The bottom tray of a 19 kg portable power station carries the battery and stands on four rubber feet, 30 mm across. Measured from the case's middle at ground level, four M5 bolts stand 97 mm to each side and 174 to each end. Their 10 mm washers push up at height 32, round 7 mm steel tubes, and 10 mm sleeves stand above at 35. The 11 kg battery rests at height 16. Its eight screws are 74 and 92 to each side and 102 to each end, in 10.1 mm sockets 10 deep. A small supply is screwed down at height 19, 44.5 to each side and 150 to the rear. Side walls, 134 out with 40 mm corners, meet the tray at height 46; end panels 248 wide, with 30 mm lower corners, start at 15. Their faces stand 206 from the middle, and their tongues, inside the tray, reach in to 194.5. A snatched lift puts 188 N on each bolt. We need 20,000 a year, for dry use.

The tray has to hang from four bolts with the battery pressing on its floor. I mould it in flame-retardant PC-ABS with a 3 mm skin, and put all wells and recesses along the vertical pull.

Ribs 1.4 to 2.3 mm thick, six lengthwise and nine across, rise 8 mm above the floor to height 16, where the battery rests. The eight battery bosses stand on rib crossings. They are 9.5 mm across and reach 10 mm up into the battery's sockets, so that bosses and not screws take a sideways knock.

Wells 11.5 mm wide bring the bolt heads up to 3 mm thick seats at height 32. The hole there is 7.3 mm, so the tube passes through and the washer bears on a ring of 37 mm². 188 / 37 gives 5 N/mm², which is low for this plastic.

The feet sit in recesses 1 mm deep, which place them for bonding.

CAD program (CadQuery, mm):

```python
"""Base."""

import math
import cadquery as cq

HALF_W, TIP, ROUND = 134, 220, 40  # half width, half length, radius of the corners and lower edges
BOTTOM = 5
LOW_SEAM = 46
WALL = 3
RIB = 1.4
PLAY = 0.2
FACE = 206  # the end faces
PANEL_X, PANEL_LOW, PANEL_TOP, PANEL_R = 124, 15, 263.5, 30
PANEL_BACK = 194.5
RIDGE = 301
RIBS_Y, RIBS_X, FLOOR = (-140, -70, 0, 70, 140), (-92, -74, -24, 24, 74, 92), 16
TIES = [(x, y) for x in (-97, 97) for y in (-174, 174)]  # through-bolts, each tightened on a steel tube in an insulating sleeve
TIE_SEAT = 32
SLEEVE_D = 10
TUBE_D = 7
FOOT_D, FOOT_H = 30, 6
FEET = [(s * x, y) for x, y in ((56, -115), (72, 115)) for s in (-1, 1)]
SUPPLY_AT, SUPPLY_PITCH = (0, 150, FLOOR + 3), 89  # wakes the controller from the mains when the pack is flat
SUPPLY_SCREWS = [(s * SUPPLY_PITCH / 2, SUPPLY_AT[1]) for s in (-1, 1)]
PACK_BOSSES, PACK_BOSS_D, PACK_BOSS_H = [(x, y) for x in RIBS_X if abs(x) > 70 for y in (-102, 102)], 9.5, 10  # on crossings of the base's ribs; they stand in the battery's sockets
PILOT = 3.3


def tan(degrees):
    return math.tan(math.radians(degrees))


def cones(z, points, d, length, draft=1.0, way=-1):
    """Bosses or wells of diameter d at height z, which widen downward, or upward if way is 1."""
    cone = cq.Solid.makeCone(d / 2, d / 2 + length * tan(draft), length, dir=cq.Vector(0, 0, way))
    return cq.Workplane("XY", origin=(0, 0, z)).pushPoints(points).eachpoint(lambda at: cone.moved(at), True)


def bores(z, points, d, depth):
    return cq.Workplane("XY", origin=(0, 0, z)).pushPoints(points).circle(d / 2).extrude(depth)


def pilots(z, points, d, depth):
    """Moulded holes for thread-forming screws."""
    return cones(z, points, d + 0.1, depth, -0.55)


def ribs(z, points, size):
    """Ribs with their tips at height z, which thicken down to the bottom."""
    height = z - BOTTOM
    grow = height * tan(0.6)
    return (
        cq.Workplane("XY", origin=(0, 0, BOTTOM))
        .pushPoints(points)
        .rect(size[0] + 2 * grow, size[1] + 2 * grow)
        .extrude(height, taper=0.6)
    )


def body(inset):
    """The case below the cover."""
    return (
        cq.Workplane("XY", origin=(0, 0, BOTTOM + inset))
        .box(2 * (HALF_W - inset), 2 * (TIP - inset), RIDGE, centered=(True, True, False))
        .edges("|Z or <Z")
        .fillet(ROUND - inset)
    )


# The opening for the rear panel; its mirror image takes the front panel
panel_opening = (
    cq.Workplane("XY", origin=(0, PANEL_BACK, PANEL_LOW))
    .box(2 * PANEL_X, 90, PANEL_TOP - PANEL_LOW, centered=(True, False, False))
    .edges("|Y and <Z")
    .fillet(PANEL_R)
)

# Space above the ribs; their tips stand behind the walls
behind = HALF_W - WALL - PLAY
half = [(107, FLOOR), (124, LOW_SEAM + 4), (behind - 0.3, LOW_SEAM + 4), (behind, LOW_SEAM), (HALF_W, LOW_SEAM), (HALF_W, 60)]
space = (
    cq.Workplane("XZ")
    .polyline(half + [(-x, z) for x, z in reversed(half)])
    .close()
    .extrude(TIP, both=True)
)

sill = PANEL_BACK - 2 * PLAY - RIB / 2  # behind the panels' tongues
frame = (
    ribs(LOW_SEAM + 4, [(0, y) for y in RIBS_Y], (2 * HALF_W, RIB))
    .cut(space)
    .union(ribs(FLOOR, [(0, s * y) for y in (sill, PACK_BOSSES[0][1]) for s in (-1, 1)], (2 * HALF_W, RIB)))
    .union(ribs(FLOOR, [(x, 0) for x in RIBS_X], (RIB, 2 * sill)))
    .union(cones(FLOOR + PACK_BOSS_H, PACK_BOSSES, PACK_BOSS_D, FLOOR + PACK_BOSS_H - BOTTOM, 0.6))
    .union(cones(SUPPLY_AT[2], SUPPLY_SCREWS, 7.5, SUPPLY_AT[2] - BOTTOM))
    .union(cones(TIE_SEAT + WALL, TIES, 16.5, TIE_SEAT))
    .union(cones(TIE_SEAT + WALL + 5, TIES, SLEEVE_D + 3.5, 5))
    .cut(cones(TIE_SEAT + WALL, TIES, SLEEVE_D + 0.4, 5, way=1))
    .intersect(body(WALL / 2))
)

base = (
    body(0)
    .cut(body(WALL))
    .intersect(cq.Workplane("XY").box(2 * HALF_W + 20, 2 * FACE, LOW_SEAM, centered=(True, True, False)))
    .cut(panel_opening)
    .cut(panel_opening.mirror("XZ"))
    .union(frame)
    .cut(cones(TIE_SEAT, TIES, 11.5, TIE_SEAT))
    .cut(bores(TIE_SEAT, TIES, TUBE_D + 0.3, WALL))
    .cut(pilots(FLOOR + PACK_BOSS_H, PACK_BOSSES, PILOT + 0.1, FLOOR + PACK_BOSS_H - BOTTOM - WALL))
    .cut(pilots(SUPPLY_AT[2], SUPPLY_SCREWS, 2.8, 11))
    .cut(bores(0, FEET, FOOT_D + 0.6, FOOT_H))
)

result = base
```
